On top of a bushing's porcelain, one piece has to press a flat gasket down and at the same time form the lower seat of a rubber stem seal. From its underside as datum: the gasket below is 79 mm outside with a 43 mm bore, and the 42 mm stem, partly threaded, passes through. The rubber ring above is half round in section, 41 mm bore, 58 mm outside and 18 mm high, and should be pushed inward onto the stem. A 70 mm cap covers the ring from above and comes within 2 mm when tight. The force is 20 kN, outdoors with hot oil inside; 6,000 a year.

To push the rubber inward, the top has a shallow cone, from a 58 mm mouth down 3 mm to the bore. The bore is 42.2 mm: it slides over the thread's crests, yet leaves only 0.1 mm all round, too little for the rubber to creep into.

The 80 mm underside covers the whole gasket. At 7 mm thick, 4 mm remain under the cone at the bore. From a 2 mm rim the outside bevels up to 70 mm, the cap's diameter, so water runs off outward.

Brass C360 doesn't rust outdoors and turns cleanly from hollow bar. Cone and bore are cut in one chucking so that the seal sits true to the stem, and a light cut then finishes the gasket face. The bore's lower edge is broken by 0.5 mm.

The model, in build123d:

```python
"""Seat washer."""

from build123d import *

SLIDE_BORE = 42.2  # cap and seat washer pass the thread's crests, yet leave the rubber no way out
EDGE = 0.5
SEAT_D, SEAT_H, SEAT_RIM = 80, 7, 2
CAP_D = 70
SEAT_MOUTH, SEAT_DEPTH = 58, 3  # the cones in cap and seat washer wedge the ring inward


def turned(*corners):
    """A body of revolution about z, from corners (r, z) or (r, z, radius)."""
    with BuildPart() as body:
        with BuildSketch(Plane.XZ) as section:
            Polygon(*[corner[:2] for corner in corners], align=None)
            for r, z, radius in (corner for corner in corners if len(corner) == 3):
                fillet(section.vertices().sort_by_distance((r, z, 0))[0], radius)
        revolve(axis=Axis.Z)
    return body.part


r, bore = SEAT_D / 2, SLIDE_BORE / 2

result = turned((bore, EDGE), (bore + EDGE, 0), (r, 0), (r, SEAT_RIM), (CAP_D / 2, SEAT_H),
              (SEAT_MOUTH / 2, SEAT_H), (bore, SEAT_H - SEAT_DEPTH))
```
